Fresh mortar leaves our printing robot through this last piece, which hangs straight down below a shut-off valve. Heights are from the valve's centre.

Its upper end goes into the socket of a stainless nipple: Ø25.2, 10 mm deep, with its floor 105 mm below the valve's centre. The joint must be tight and leave no ledge that collects mortar. The nipple's bore is 21 mm.

With the forearm level, the lowest part of the robot's wrist is 145 mm below the valve's centre. It must stay at least 350 mm above the bead being laid, so that it clears reinforcement and walls already printed.

Mortar comes at up to 6 bar, for beads 20 to 40 mm wide. The piece is rinsed and knocked clean every day. We need 1,500 a year.

A straight tube does the whole job, so this is standard stainless tube, sawn to length. 304 resists wet cement and daily rinsing, and it welds to the stainless nipple.

The socket asks for Ø25 outside. A 2 mm wall leaves a bore of 21 mm, the same as the nipple's, so the mortar meets no ledge.

Pressure does not set the wall: 6 bar gives 0.6 × 21 / (2 × 2) = 3.15 MPa. The 2 mm are there for welding and for the knocks of cleaning.

The length is 410 mm. From the socket's floor this puts the tip 515 mm below the valve's centre, and so 370 mm below the wrist's lowest part, 20 mm more than asked. Whether one bore covers the whole range of bead widths has to be tried with the mortar.

CAD program (build123d, mm):

```python
"""Lance. Z points down from its upper end, which lies on the socket's floor, 105 mm below the valve's centre."""

import math
from build123d import *

CENTRE = (0, 0)
LANCE_D = 25
LANCE_WALL = 2
LANCE_LENGTH = 410


def outline(corners):
    """A flat face through corners, each rounded by its radius."""
    points, edges, ends = [Vector(c[0], c[1]) for c in corners], [], []
    for k, corner in enumerate(corners):
        here, r = points[k], corner[2] if len(corner) > 2 else 0
        back, on = (points[k - 1] - here).normalized(), (points[(k + 1) % len(points)] - here).normalized()
        half = math.radians(back.get_angle(on)) / 2
        ends.append((here + back * (r / math.tan(half)), here + (back + on).normalized() * (r / math.sin(half) - r), here + on * (r / math.tan(half))) if r else (here,))
    for k, corner in enumerate(ends):
        edges += [Edge.make_three_point_arc(*corner)] if len(corner) > 1 else []
        following = ends[(k + 1) % len(ends)][0]
        edges += [Edge.make_line(corner[-1], following)] if (following - corner[-1]).length > 1e-6 else []
    return Face(Wire(edges))


def disc(d, at=CENTRE):
    return Face(Wire.make_circle(d / 2, Plane(origin=(*at[:2], 0))))


def sketched(shape):
    return shape if isinstance(shape, Face) else outline(shape)


shape = disc(LANCE_D)
t = LANCE_LENGTH
holes = [(LANCE_D - 2 * LANCE_WALL, [CENTRE])]
windows = ()
edge = 0

with BuildPart() as part:
    with BuildSketch():
        add(sketched(shape))
        for d, spots in holes:
            with Locations(*(at[:2] for at in spots)):
                Circle(d / 2, mode=Mode.SUBTRACT)
        for window in windows:
            add(sketched(window), mode=Mode.SUBTRACT)
    extrude(amount=t, dir=(0, 0, 1))
    if edge:
        chamfer([rim for face in part.faces().filter_by(Plane.XY) for rim in face.outer_wire().edges()], edge)

result = part.part
```
